Datum for this robot foot is the sole's underside below the leg, outer side +x; the ankle axis runs fore and aft at z 17, and 300 are needed a year for table tops indoors. The leg fills x ±7.9 and y -14.5 to 14.3, a servo tab under it sweeps a 12 mm radius as the foot swings 90° each way, a 4 mm trunnion sticks out forward to y -19.5, and behind, a servo horn with a 6.9 hub and one 10.2 mm arm has its outer face at y 21.3, takes a 2 mm screw from behind and gives 0.18 N m. Rolled 56° onto its outer edge, the foot must raise the ankle by at least 16 mm; standing alone, it carries the robot's weight 7 mm inboard of the axis, the other ankle is 47 mm away, and a press adds 25 N.

The lift sets the sole's outer reach. At 31 mm from the axis, the ankle rises 17 cos 56° + 31 sin 56° - 17 = 18 mm. Inboard, 10 mm covers the weight at 7 mm and keeps clear of the other foot. The sole is 41 x 54 x 5 mm, printed flat in PLA.

Two uprights, 20 mm wide, hold the ankle at both ends. The rear one is 4.5 mm thick, with a pocket 3.3 mm deep in the horn's outline and a 1.2 mm web for the screw to clamp. Its width keeps the stall torque's stress across the layers under 1 MPa.

The front one is 5.3 mm thick. Its 4.4 mm eye is closed round the trunnion's last 2.1 mm, so a pull can't lift the foot off. A flared groove in the inner face lets the trunnion down to it. A small hole above stays empty.

The sweeping tab would almost touch the sole, so a channel 3 mm deep runs between the uprights. Gussets brace them on the outer side.

The model, in build123d:

```python
"""Left foot."""

from build123d import *

ANKLE_Z = 17.0                  # ankle axes above the soles
THIN = 1.2                      # two beads
PLAY = 0.2                      # a side, round what is pushed in
SNUG = 0.15                     # a side, round the horn
CLEAR = 2.3
SPLINE_TOP = 29.9
HUB_D = 6.9
HUB_H = 3.8
SOCKET_H = 2.6
HORN_FACE = SPLINE_TOP + HUB_H - SOCKET_H       # outer face, from the servo's bottom
ARM_TIP, ARM_REACH = 4.0, 15.0                  # a long arm tapers to this width at this reach
ARM_ROOT, ARM_L = 5.6, 10.2                     # the ankle horn's arm: its width at the horn's axis, and its length from there as clipped
LEG_FRONT = -14.5
LEG_SERVO_Y = -9.8              # the ankle servo's bottom
TRUNNION_D, TRUNNION_SUNK = 4.0, 1.0    # the ankle's front pivot, and how far its end lies behind the foot's face
TRUNNION_GRIP = 2.1                     # its length in the closed part of the foot's eye
SOLE_W, SOLE_L, SOLE_T = 41.0, 54.0, 5.0
SOLE_R_IN, SOLE_R_OUT, SOLE_EDGE, SOLE_CHAMFER = 4.0, 6.0, 1.8, 0.6
UPRIGHT_W, UPRIGHT_H, UPRIGHT_R, UPRIGHT_EDGE, GUSSET = 20.0, 26.4, 8.0, 0.8, 3.5
SOLE_IN = -UPRIGHT_W / 2        # the inner edge is flush with the uprights
SOLE_FLOOR = 2.0                # under the channel between the uprights
FRONT_T, REAR_T = 5.3, 4.5      # the uprights' thickness
END_PLAY = 0.7                  # in front of the leg: takes the scatter of leg, servo, horn and foot
FRONT_FACE = LEG_FRONT - END_PLAY       # inner faces of the uprights
REAR_FACE = LEG_SERVO_Y + HORN_FACE + THIN - REAR_T
PIVOT_HOLE, SPARE_HOLE, SPARE_Z = TRUNNION_D + 2 * PLAY, 1.6, 6.3
GROOVE_FLARE = 0.5              # a side, leads the trunnion in


def across(y):
    """A plane square to y, seen from the front: its x is x, its y is z, and it extrudes toward -y."""
    return Plane.XZ.offset(-y)


def arm_outline(grow, root, length):
    """A horn's hub and one tapered arm, toward -y."""
    end = root - (root - ARM_TIP) * length / ARM_REACH
    with BuildSketch() as outline:
        Circle(HUB_D / 2 + grow)
        Polygon((root / 2 + grow, 0), (-root / 2 - grow, 0), (-end / 2 - grow, -length - grow), (end / 2 + grow, -length - grow), align=None)
    return outline.sketch


half = UPRIGHT_W / 2
with BuildPart() as foot:
    # Sole
    with BuildSketch() as sole:
        with Locations((SOLE_IN, 0)):
            Rectangle(SOLE_W, SOLE_L, align=(Align.MIN, Align.CENTER))
        fillet(sole.vertices().group_by(Axis.X)[-1], SOLE_R_OUT)
        fillet(sole.vertices().group_by(Axis.X)[0], SOLE_R_IN)
    extrude(amount=SOLE_T)
    fillet(foot.edges().group_by(Axis.Z)[-1], SOLE_EDGE)
    chamfer(foot.edges().group_by(Axis.Z)[0], SOLE_CHAMFER)

    # Two uprights, each with a gusset on the outer side
    for y, thick, outer in ((FRONT_FACE, FRONT_T, 0), (REAR_FACE, -REAR_T, -1)):
        with BuildPart() as upright:
            with BuildSketch(across(y)) as outline:
                Polygon((-half, SOLE_CHAMFER), (half + GUSSET, SOLE_CHAMFER), (half + GUSSET, SOLE_T), (half, SOLE_T + GUSSET),
                        (half, UPRIGHT_H), (-half, UPRIGHT_H), align=None)
                fillet(outline.vertices().group_by(Axis.Y)[-1], UPRIGHT_R)
            extrude(amount=thick)
            fillet([e for e in upright.edges().group_by(Axis.Y)[outer] if e.center().Z > SOLE_T], UPRIGHT_EDGE)

    # Sunken channel between the uprights, from the gussets' toes out through the inner edge: leg, servo tab and lead swing in it
    with BuildSketch(Plane.XY.offset(SOLE_FLOOR)):
        with Locations((SOLE_IN, FRONT_FACE)):
            Rectangle(UPRIGHT_W + GUSSET, REAR_FACE - FRONT_FACE, align=Align.MIN)
    extrude(amount=SOLE_T - SOLE_FLOOR, mode=Mode.SUBTRACT)

    # Closed eye for the leg's trunnion, and above it a small hole that stays empty
    with Locations(Plane((0, FRONT_FACE, ANKLE_Z), z_dir=(0, 1, 0))):
        Hole(PIVOT_HOLE / 2, FRONT_T)
    with Locations(Plane((0, FRONT_FACE, ANKLE_Z + SPARE_Z), z_dir=(0, 1, 0))):
        Hole(SPARE_HOLE / 2, FRONT_T)

    # Groove in the inner face, down which the trunnion's end reaches the eye
    with BuildSketch(across(FRONT_FACE)):
        eye, mouth = PIVOT_HOLE / 2, PIVOT_HOLE / 2 + GROOVE_FLARE
        Polygon((-eye, ANKLE_Z), (eye, ANKLE_Z), (mouth, UPRIGHT_H), (-mouth, UPRIGHT_H), align=None)
    extrude(amount=FRONT_T - TRUNNION_SUNK - TRUNNION_GRIP, mode=Mode.SUBTRACT)

    # The horn's pocket, with a web that the ankle screw clamps to the horn
    with BuildSketch(across(REAR_FACE)):
        with Locations((0, ANKLE_Z)):
            add(arm_outline(SNUG, ARM_ROOT, ARM_L))
    extrude(amount=THIN - REAR_T, mode=Mode.SUBTRACT)
    with Locations(across(REAR_FACE) * Pos(0, ANKLE_Z)):
        Hole(CLEAR / 2, REAR_T)

result = foot.part
```
